A parking brake stops a manipulator's arm from slewing. The caliper rides with the arm and grips a fixed horizontal disc below it. This part carries the caliper from the arm.

Datum: the slewing axis and the disc's mid-plane.

- Above: a steel tongue of the arm, its underside 134 mm over the mid-plane. It reaches 249 mm from the axis and is 70 mm wide at its end.
- Caliper: its flat back stands 224 mm from the axis and is 48 mm wide, with two M8 threads 24 mm apart, side by side on the mid-plane.
- The caliper must be lined up with the disc as it is bolted on.
- Brake drag: 2.8 kN sideways, 159 mm from the axis.
- Number: 120 a year, for dry indoor use.

The drag acts sideways, so a flat plate standing edge-on to it is the stiff choice. I use S355, 50 wide and 15 thick, laser-cut and welded under the tongue. It ends 239 mm from the axis, which leaves 10 mm of tongue outside it and on each side for the weld.

At the weld, bending is 2.8 kN × 134 mm over 6,250 mm³, or 60 MPa. The pads also sit 72 mm inward of the plate's middle, which twists it: about 67 MPa of shear. Together that is about 130 MPa at most, well under the steel's 355.

The plate is 150 long, so 16 mm remains beyond the screws' centres. Their holes are 10 mm for M8, which gives a millimetre each way for lining up the caliper. The free corners are rounded by 4 mm.

CAD program (CadQuery, mm):

```python
"""Slew caliper post. y = 0 is the edge welded under the tongue, and y points down; z = 0 is the face on the caliper's back, and z points away from the slewing axis."""

import cadquery as cq

COARSE = {8: 10, 10: 12}  # ISO 273 coarse holes, where a unit is lined up as it is bolted on
PILLAR_TOP = 3025
DISC_T = 8
PAD_SKIM = 2
ROOT_PAD_Z = 3165
CALIPER_SCREWS = 24
POST_W = 50
POST_T = 15
POST_OVER = 16
SLEW_DISC_Z = PILLAR_TOP + DISC_T / 2
SLEW_POST_H = ROOT_PAD_Z - PAD_SKIM - SLEW_DISC_Z
height = SLEW_POST_H

plate = (
    cq.Workplane("XY")
    .box(POST_W, height + POST_OVER, POST_T, centered=(True, False, False))
    .edges("|Z and >Y")
    .fillet(4)
    .faces(">Z")
    .workplane(origin=(0, height, 0))
    .pushPoints([(-CALIPER_SCREWS / 2, 0), (CALIPER_SCREWS / 2, 0)])
    .hole(COARSE[8])
)

result = plate
```
